- Function: moves a grinder's table by wire rope, 251 mm for each turn of the shaft, over a stroke of 480 mm.
- Datum: the shaft's axis and the rope's middle plane; plus is toward the front, in mm.
- Shaft: 18 in diameter from −24 to a small shoulder at +42, with a key 6 x 6 x 25 centred on 0.
- Rope: 3 thick. Two lengths leave the drum's top in opposite directions. Their inner ends share one swaged ferrule, 8 in diameter and 16 long, which must be held firmly but stay replaceable.
- Pull: 225 N, from 40 N on a 50 mm crank through 4.5:1 gearing, at 40 mm radius.
- Room: 50 round the axis, from −43 to +50. Between +31 and +49 a bar slides past, 19 above the axis.
- Oil mist and some dust; 200 a year.

The feed per turn sets the barrel: 251 / π = 80 mm at the rope's centre, so 77 mm under a 3 mm rope.

The stroke takes 1.9 turns. With 1.5 turns wound on each side at mid-stroke, about half a turn is left at either end. Up to 2.5 turns then lie on one side of the ferrule and, with the rope's own width, need 2.5 x 3 + 3 = 10.5 of the 20 mm there, in a single layer. Flanges of 88 mm stand 5.5 mm above the barrel and clear the 50 mm room by 6 mm.

The ferrule sits in a radial hole of 8.2 mm in the middle of the barrel. An M6 screw from the rear face clamps it, so the rope can be changed. As drawn, the hole's mouth is sharp, and both ropes bend over it under load, which would cut their wires. Before the drum is made, the mouth must be rounded to 1.5 mm and the hole drilled 2 mm deeper: the ferrule now ends level with the barrel, and the ropes would bend over its edge instead. The screw still meets the ferrule there. The model still has the sharp mouth and the shallower hole.

The hub in front is only 35 mm thick, which leaves 1.5 mm under the sliding bar. Its M6 set screw holds the drum along the shaft, and the key takes the torque.

The drum is turned from C45 bar, its keyway broached.

The part in OpenSCAD (millimetres):

```openscad
// Rope drum.

$fn = 192;

DRUM_D = 77;
DRUM_BORE = 18;
DRUM_SCREW_Z = 33;
FERRULE_L = 16;
FERRULE_SCREW_X = -29;
KEY_WIDTH = 6;
KEY_DEPTH = 2.8;  // DIN 6885: in the hub

r = DRUM_D / 2;
eps = 0.01;

module keyed_bore(d, width, depth, z0, z1) {
    translate([0, 0, z0 - eps]) {
        cylinder(d = d, h = z1 - z0 + 2 * eps);
        translate([0, -width / 2, 0])
            cube([d / 2 + depth, width, z1 - z0 + 2 * eps]);
    }
}

module drum_body() {
    rotate_extrude()
        polygon(concat(
            [
                [0, -24], [43.5, -24], [44, -23.5], [44, -20],
                [r, -20], [r, 20],
                [44, 20], [44, 23.5], [43.5, 24]
            ],
            // fillet between flange and hub
            [for (a = [270 : -5 : 180]) [19.5 + 2 * cos(a), 26 + 2 * sin(a)]],
            [[17.5, 41], [16.5, 42], [0, 42]]
        ));
}

difference() {
    drum_body();

    keyed_bore(DRUM_BORE, KEY_WIDTH, KEY_DEPTH, -24, 42);

    translate([0, 0, DRUM_SCREW_Z])
        rotate([-90, 0, 0])
            cylinder(d = 6, h = 18);

    // takes the rope's ferrule
    translate([-r, 0, 0])
        rotate([0, 90, 0])
            rotate_extrude()
                polygon([[0, -eps], [4.1, -eps], [4.1, FERRULE_L], [0, FERRULE_L + 2.46]]);

    translate([FERRULE_SCREW_X, 0, -24 - eps])
        cylinder(d = 6, h = 24 + eps);
}
```
